- A boat's deck is glued to its lower shell along the edge. Both walls are 2.5 mm thick, too narrow a joint by themselves. This piece strengthens the starboard joint from inside.
- Datum: X from the bow tips, Y from the centreline, Z from the bottoms.
- Deck edge, in plan: Y 137 at X 200, Y 188 at X 600, Y 200 from X 900 to 1010, drawing in to about Y 191 at the stern.
- Deck edge, in side view: level at Z 134 from X 860 to 1010; forward it falls on a 10 m radius; aft it turns down on a 600 mm radius through 13.5°, then runs straight.
- The deck's underside is flat for 20 mm in from its edge. The topsides flare 9.5°.
- Ends: a bow piece stops at X 200, and a stern beam begins at about X 1285.
- Damp and salt inside the hull; people lift and lean on the deck.
- Five a year.

What the joint lacks is width, so this is a flat strip glued under the deck and against the topsides. I make it 14 mm wide. With the shell's wall outside it, that stays within the deck's 20 mm flat band; a wider strip would soon meet the curve and rock.

Plywood glues well and costs little. The curve in plan is cut into the flat blank by laser, so the strip bends only one way, to the sheer. At 4 mm thick, the tightest bend strains its faces by 2/600 = 0.33%, which it takes cold. A 10 mm strip would see 0.8% and would spring back hard against wet glue.

It runs from X 200 to about X 1285, so the joint continues into the bow piece and the stern beam. Varnish seals the faces and cut edges that are not glued against bilge damp.

CAD program (build123d, mm):

```python
"""Starboard sheer strip."""

import math
from build123d import *

BEAM = 400
DEPTH = 134
WALL = 2.5
WIDEST_X, TIP_Y = 900, 96  # where the plan is widest; outer side of a bow tip
FLARE = 9.5
SHEER_FLAT, SHEER_FORE_R, SHEER_AFT_R, SHEER_FALL = (860, 1010), 10000, 600, 13.5
BOW_DROP, BOW_RUN = 16, 150  # the deck turns down to the tips
GLUE = 0.15
PLY = 4
STRIP_X, STRIP_W, STRIP_DEPTH = (200, 1286), 14, WALL + 0.19


def tan(degrees):
    return math.tan(math.radians(degrees))


def sin(degrees):
    return math.sin(math.radians(degrees))


def cos(degrees):
    return math.cos(math.radians(degrees))


def fade(x, run, power):
    """1 at x = 0, dying away to 0 at run."""
    return max(1 - x / run, 0) ** power


def fall(run, radius, angle):
    """The drop of a level line that rolls down through an angle and goes on straight."""
    rolled = min(max(run, 0), radius * sin(angle))
    return radius - math.sqrt(radius**2 - rolled**2) + max(run - rolled, 0) * tan(angle)


def sheer_z(x):
    """Top of the deck at its edge."""
    return DEPTH - fall(SHEER_FLAT[0] - x, SHEER_FORE_R, 45) - fall(x - SHEER_FLAT[1], SHEER_AFT_R, SHEER_FALL) - BOW_DROP * fade(x, BOW_RUN, 3)


def side_y(x, z):
    """Outside of the flared topsides."""
    ahead = max(WIDEST_X - x, 0)
    return BEAM / 2 - (BEAM / 2 - TIP_Y) * (ahead / WIDEST_X) ** 2 - (sheer_z(WIDEST_X - ahead) - z) * tan(FLARE)


def slope(line, x):
    return line(x + 0.5) - line(x - 0.5)


def under(line, x, depth):
    """Height of a line that runs parallel to another, a depth below it."""
    return line(x) - depth * math.hypot(1, slope(line, x))


def strip_edge(x):
    """Outer edge of a sheer strip, a bond line inside the topsides."""
    z = under(sheer_z, x, STRIP_DEPTH + PLY)
    return side_y(x, z) - (WALL + GLUE) * math.hypot(1, tan(FLARE), slope(lambda s: side_y(s, z), x))


def strip_line(depth):
    """Side view of a line along a sheer strip, a depth under the deck's top: its ends and the ends of its two arcs."""
    fore, aft = Vector(SHEER_FLAT[0], DEPTH - SHEER_FORE_R), Vector(SHEER_FLAT[1], DEPTH - SHEER_AFT_R)
    rise = math.degrees(math.asin((SHEER_FLAT[0] - STRIP_X[0]) / SHEER_FORE_R))
    rolled = aft + Vector(sin(SHEER_FALL), cos(SHEER_FALL)) * (SHEER_AFT_R - depth)
    run = (STRIP_X[1] - aft.X - SHEER_AFT_R * sin(SHEER_FALL)) / cos(SHEER_FALL)
    return [fore + Vector(-sin(rise), cos(rise)) * (SHEER_FORE_R - depth), Vector(fore.X, DEPTH - depth), Vector(aft.X, DEPTH - depth), rolled, rolled + Vector(cos(SHEER_FALL), -sin(SHEER_FALL)) * run]


side = 1

top, bottom = strip_line(STRIP_DEPTH), strip_line(STRIP_DEPTH + PLY)
stations = range(STRIP_X[0] - 20, STRIP_X[1] + 60, 60)
with BuildPart() as strip:
    with BuildSketch(Plane.XZ):
        with BuildLine():
            for a, b, c, d, e in (top, bottom):
                TangentArc(b, a, tangent=(-1, 0))
                Line(b, c)
                TangentArc(c, d, tangent=(1, 0))
                Line(d, e)
            Line(top[0], bottom[0])
            Line(top[-1], bottom[-1])
        make_face()
    extrude(amount=BEAM, both=True)
    with BuildSketch():
        with BuildLine():
            outer, inner = (Spline(*((x, side * (strip_edge(x) - inset)) for x in stations)) for inset in (0, STRIP_W))
            Line(outer @ 0, inner @ 0)
            Line(outer @ 1, inner @ 1)
        make_face()
    extrude(amount=2 * DEPTH, both=True, mode=Mode.INTERSECT)

result = strip.part
```
